- Job: carries a 1.3 m welding robot arm on a perforated welding table.
- Datum: the centre of the robot's foot, X and Y along the table's grid.
- Table below: 16 mm holes on a 50 mm grid, for 16 mm table bolts.
- Robot foot above: Ø190, with four M8 × 30 screws at 45° on a 170 mm circle. Each reaches 16 mm below the foot's underside.
- The foot also has two Ø8.1 holes, 8 mm deep, at (0, ±85), for locating pins.
- Load: about 440 Nm of tipping in any direction, and 433 Nm about the vertical.
- Footprint at most 300 × 300 mm. Two people carry the arm with this part on it, so weight counts.
- Spatter and grinding dust.
- 4,000 a year.

The table bolts must stand clear of the Ø190 foot and still land on the grid. Holes at (±100, ±100) do that, 141 mm from the centre. A 250 mm square leaves 16.75 mm of metal outside each Ø16.5 hole.

The thickness comes from the M8 threads. Tipped over a corner, one foot screw takes 440 / 0.17 = 2.6 kN. The screws reach 16 mm into the plate, twice their diameter, which suits threads in aluminium. At 20 mm thick the threads go right through, and the screw ends stay 4 mm above the table.

Two Ø8 holes are reamed 10 mm deep, so that a 16 mm pin stands 6 mm proud in the foot's 8 mm hole. I mill it from 6061-T6 plate: it weighs 3.3 kg, where steel would weigh almost three times as much. Corners are rounded to 15 mm, and black paint covers it.

CAD program (build123d, mm):

```python
"""Adapter plate. z = 0 is its underside, on the table; the robot's foot stands centred on its top, at z = 20."""

import math
from collections import defaultdict, namedtuple
from build123d import *

PITCH = {3: 0.5, 4: 0.7, 5: 0.8, 6: 1, 8: 1.25, 10: 1.5}
PLATE_SIDE, PLATE, PLATE_CORNER = 250, 20, 15
TABLE_PITCH, TABLE_HOLE = 200, 16.5  # system 16 welding table, 50 grid
FOOT_BOLT_R = 85
DOWN = (Align.CENTER, Align.CENTER, Align.MAX)


def around(count, first=0):
    return [first + k * 360 / count for k in range(count)]


def polar(r, angle, z=0):
    return Vector(r * math.cos(math.radians(angle)), r * math.sin(math.radians(angle)), z)


Bore = namedtuple("Bore", "at along d depth kind sink pitch", defaults=("drill", 0, 0))


def axial(r, angles, z, way, *hole):
    return [Bore(polar(r, a, z), Vector(0, 0, way), *hole) for a in angles]


def seats(holes, proud=0):
    """Places for the screws of these holes, their heads so far outside the mouth."""
    return [Plane(h.at - h.along * proud, z_dir=-h.along).location for h in holes]


def drill(holes):
    """Cuts the holes in the part that is being built."""
    alike = defaultdict(list)
    for h in holes:
        alike[h[2:]].append(h)
    for (d, depth, kind, sink, fine), group in alike.items():
        with Locations(seats(group)):
            Cylinder(d / 2, depth, align=DOWN, mode=Mode.SUBTRACT)
            if kind == "tap":
                pitch = fine or PITCH[d]
                Cylinder((d - pitch) / 2, depth + 2 * pitch, align=DOWN, mode=Mode.SUBTRACT)
            if kind == "ream":
                Cylinder(d / 2 - 0.1, depth + 0.6, align=DOWN, mode=Mode.SUBTRACT)
            if sink:
                Cone(d / 4, sink / 2, sink / 2 - d / 4, align=DOWN, mode=Mode.SUBTRACT)


def plate_holes():
    return [*axial(TABLE_PITCH / math.sqrt(2), around(4, 45), PLATE, -1, TABLE_HOLE, PLATE),
            *axial(FOOT_BOLT_R, around(4, 45), PLATE, -1, 8, PLATE, "tap through"),
            *axial(FOOT_BOLT_R, (90, 270), PLATE, -1, 8, 10, "ream")]


with BuildPart() as plate:
    with BuildSketch():
        RectangleRounded(PLATE_SIDE, PLATE_SIDE, PLATE_CORNER)
    extrude(amount=PLATE)
    drill(plate_holes())

result = plate.part
```
